- Drives one wheel of a pool-cleaning robot and carries it on a fixed stub axle.
- Datum: inner face of the driving gear's teeth, z = 0, outward positive; mm.
- Stub: 28 across at the chassis wall (z −0.5), narrowing 0.6° outward. A retaining disc 36 across faces inward at z 37.9.
- Driven by an 18-tooth gear, module 2, 20°, teeth thinned by 0.175 for backlash, face z 0 to 8, centres 98 apart; the wheel turns at 18/80 of its speed.
- Wheel hub: bore 33.8 at z 13, narrowing 0.6° outward, ending at z 37. It seats at z 13 and has three bosses for 4.2 screws at radius 45.
- The tyre's back lies at z 13, outside radius 81.
- 25 rpm, torque 2.5 N m, peak 4.6; 68 N of weight on land.
- Runs in pool water with fine sand, never greased.
- 80,000 a year.

Teeth and bearing both run wet and ungreased, which suits acetal, so one moulding can be gear, back flange and bush.

The ratio and centre distance call for 80 teeth. With 0.35 mm backlash fine sand can pass between them. At 4.6 N m a tooth takes 4.6 / 0.08 = 58 N, about 9 MPa at the root over its face of 7.5 mm.

The bush runs nearly the full length of the stub, for a steady wheel. Its bore tapers with the stub, so the play stays at 0.3 mm across from end to end while the core still draws. At 68 N the mean pressure is below 0.1 MPa. A raised ring, its face at z −0.3, takes the thrust and keeps the teeth off the wall. Side force in a turn tilts the wheel by its play, 0.3 / 37.8 = 0.0079; the tips, 65.5 mm outside the ring, then come in by 0.52 mm. Teeth that started at z 0, only 0.3 mm behind the ring's face, would rub on the wall, 0.22 mm short of clearing it. So teeth and rim start at z 0.5, 0.8 mm behind it: that leaves 0.28 mm.

A 2.5 mm flange links teeth and bush behind the hub, stiffened by six ribs on its inner side. Three clearance holes let the screws pull the hub against it.

The model, in build123d:

```python
"""Wheel gear. Gear, back flange and water-lubricated bush in one."""

from functools import cache
from math import acos, cos, pi, radians, sin, tan
from build123d import *

WALL = 2.5
DRAFT, FIT_DRAFT = 1.0, 0.6
LEAN = tan(radians(FIT_DRAFT))
CLEAR = 4.6
TYRE_IN = 13
HUB_SCREW_R = 45
STUB_D = 28
STUB_END = 37.8
SLEEVE_D = 33.6  # the wheel gear's bush
MODULE, BACKLASH, FACE_WIDTH, PRESSURE_ANGLE = 2, 0.35, 8, 20
WHEEL_TEETH = 80
THRUST = 0.3  # the bush stands out from z = 0, toward the wall
TEETH_IN = 0.5  # teeth and rim start at this z, so that they clear the wall when the wheel tilts by its play


def outline(points):
    """A flat face through corners (x, y), or (x, y, radius) where they are rounded."""
    area = sum(a[0] * b[1] - b[0] * a[1] for a, b in zip(points, points[1:] + points[:1]))
    face = Face(Wire.make_polygon([p[:2] for p in (points if area > 0 else points[::-1])]))
    for x, y, radius in (p for p in points if len(p) == 3):
        face = face.fillet_2d(radius, [face.vertices().sort_by_distance((x, y, 0))[0]])
    return face


def section(points):
    """The same, upright in the XZ plane."""
    return Plane.XZ * outline(points)


def oblong(length, width, radius=0, at=(0, 0)):
    corners = [(at[0] + sx * length / 2, at[1] + sy * width / 2) for sx, sy in ((1, 1), (-1, 1), (-1, -1), (1, -1))]
    return outline([(*c, radius) if radius else c for c in corners])


def prism(face, z0, z1, draft=DRAFT):
    """The face at z0, drawn up or down to z1; it narrows by the draft."""
    way = (0, 0, abs(z1 - z0))
    solid = Solid.extrude_taper(face, way, draft) if draft else Solid.extrude(face, way)
    return Pos(0, 0, z0) * (solid if z1 > z0 else solid.mirror(Plane.XY))


def cone(d, z0, z1, at=(0, 0), draft=FIT_DRAFT):
    """A round of d at z0 that narrows toward z1; with a negative draft it widens."""
    height, plane = abs(z1 - z0), Plane((*at, z0), x_dir=(1, 0, 0), z_dir=(0, 0, z1 - z0))
    return Solid.make_cone(d / 2, d / 2 - height * tan(radians(draft)), height, plane) if draft else Solid.make_cylinder(d / 2, height, plane)


def rod(d, z0, z1, at=(0, 0)):
    return cone(d, z0, z1, at, 0)


def turns(count, start=0):
    return [Rot(0, 0, start + k * 360 / count) for k in range(count)]


def polar(r, angle):
    return (r * cos(angle), r * sin(angle))


@cache
def gear_outline(teeth):
    """Involute teeth with full round roots; the first tooth points along X."""
    pitch, alpha = MODULE * teeth / 2, radians(PRESSURE_ANGLE)
    base, tip, root = pitch * cos(alpha), pitch + MODULE, pitch - 1.25 * MODULE
    foot = max(base, pitch - 0.85 * MODULE)
    involute = lambda r: tan(acos(base / r)) - acos(base / r)
    half = lambda r: (pi * MODULE - BACKLASH) / (4 * pitch) + involute(pitch) - involute(r)
    radii = [foot + (tip - foot) * (k / 4) ** 1.5 for k in range(5)]
    edges, step = [], 2 * pi / teeth
    for a in (k * step for k in range(teeth)):
        rising, falling = [polar(r, a - half(r)) for r in radii], [polar(r, a + half(r)) for r in radii[::-1]]
        edges += [Edge.make_spline([Vector(p) for p in rising]), Edge.make_three_point_arc(rising[-1], polar(tip, a), falling[0]), Edge.make_spline([Vector(p) for p in falling]),
                  Edge.make_three_point_arc(falling[-1], polar(root, a + step / 2), polar(foot, a + step - half(foot)))]
    return Face(Wire(edges))


web, end = TYRE_IN - WALL, STUB_END - THRUST
bore = lambda z: STUB_D / 2 + 0.15 - z * LEAN
with BuildPart() as gear:
    extrude(Pos(0, 0, TEETH_IN) * gear_outline(WHEEL_TEETH), FACE_WIDTH - TEETH_IN)
    add(rod(150, 0, FACE_WIDTH), mode=Mode.SUBTRACT)
    revolve(section([(bore(-THRUST), -THRUST), (16.5, -THRUST), (16.7, web), (74.2, web, 1), (74.5, TEETH_IN), (76.8, TEETH_IN), (76.8, FACE_WIDTH), (76.6, TYRE_IN, 2),
                     (SLEEVE_D / 2, TYRE_IN), (SLEEVE_D / 2 - (end - TYRE_IN) * LEAN, end), (bore(end), end)]), Axis.Z)
    add([turn * prism(oblong(59, 1.6, 0, (45.5, 0)), web, 3) for turn in turns(6, 30)])
    with Locations((0, 0, TYRE_IN)), PolarLocations(HUB_SCREW_R, 3):
        Hole(CLEAR / 2)

result = gear.part
```
